A driverless cart reads magnetic tape and RFID tags on the floor with two sensors under its nose. Something must hang them there, 200 times a year.

Measure from the front face of the deck's skirt, on the centreline, 96 mm above the floor.

- The skirt has two M5 threads at this height, 40 mm to each side.
- Tape sensor: 165 × 35 × 25 mm high, 220 g, centred 17 mm behind the face. It has two M4 threads in its top, 120 mm apart.
- Tag reader: 80 × 56 × 24 mm high, 130 g, centred 69 mm behind the face. It has two M4 threads, 60 mm apart.
- The tape sensor's underside belongs 27 mm above the floor, adjustable by at least 2.5 mm up and down.
- Chassis plates stand 92 mm to each side. Both sensors' cables leave rearward.
- The part must not disturb the tape's magnetic field.

The field rules out steel, so I use 5052-H32 aluminium, 3 mm thick, with one bend. The upright leg lies on the skirt's front face. The other runs back 102 mm under the skirt, just past the tag reader's rear edge.

The tape sensor is 25 mm high and must end 27 mm above the floor, so the lower leg's underside is at 52 mm, 44 mm below the screws. Two upright slots, 11 × 5.5 mm, let the bracket move 2.75 mm each way.

At 150 mm wide, it holds the screws 120 mm apart and stays 17 mm from the chassis plates. The sensors weigh 350 g together; their moment at the bend is about 0.13 N m on 225 mm³, under 1 MPa.

The sensors hang from M4 screws put in from above. Laser cutting places all holes in the flat blank, and tumbling takes off the sharp edges.

CAD program (CadQuery, mm):

```python
"""Sensor bracket. Hangs from the deck's front skirt by two slots, which set the height of the tape sensor (GUIDE).
The skirt's front face is at y = -303; z = 0 is the lower leg's underside, 44 mm below the screws and 52 mm above the floor"""

import cadquery as cq

SIDES = (1, -1)  # +x, -x; the cart drives toward -y
PLATE = 3
DECK_Y = (-303, 335)
DECK_SCREW_Z = 96
BRACKET_W, BRACKET_Z, BRACKET_END, BRACKET_SCREW_X = 150, 52, -204, 40
GUIDE_Y = -286
GUIDE_PITCH = 120
READER_Y = -234
READER_PITCH = 60
CLEAR = {3: 3.4, 4: 4.5, 5: 5.5, 6: 6.6, 8: 9, 10: 10.5}


front, top = DECK_Y[0] - PLATE, DECK_SCREW_Z + 12 - BRACKET_Z

# sheet PLATE thick, bent to an inside radius of PLATE
part = (
    cq.Workplane("YZ")
    .moveTo(front, top)
    .lineTo(front, 2 * PLATE)
    .tangentArcPoint((2 * PLATE, -2 * PLATE))
    .lineTo(BRACKET_END, 0)
    .lineTo(BRACKET_END, PLATE)
    .lineTo(front + 2 * PLATE, PLATE)
    .tangentArcPoint((-PLATE, PLATE))
    .lineTo(front + PLATE, top)
    .close()
    .extrude(BRACKET_W / 2, both=True)
)

slots = (
    cq.Workplane("XZ", origin=(0, DECK_Y[0], 0))
    .pushPoints([(s * BRACKET_SCREW_X, DECK_SCREW_Z - BRACKET_Z) for s in SIDES])
    .slot2D(11, CLEAR[5], 90)
    .extrude(PLATE)
)

holes = (
    cq.Workplane("XY")
    .pushPoints([(s * pitch / 2, y) for pitch, y in ((GUIDE_PITCH, GUIDE_Y), (READER_PITCH, READER_Y)) for s in SIDES])
    .circle(CLEAR[4] / 2)
    .extrude(PLATE)
)

result = part.cut(slots).cut(holes)
```
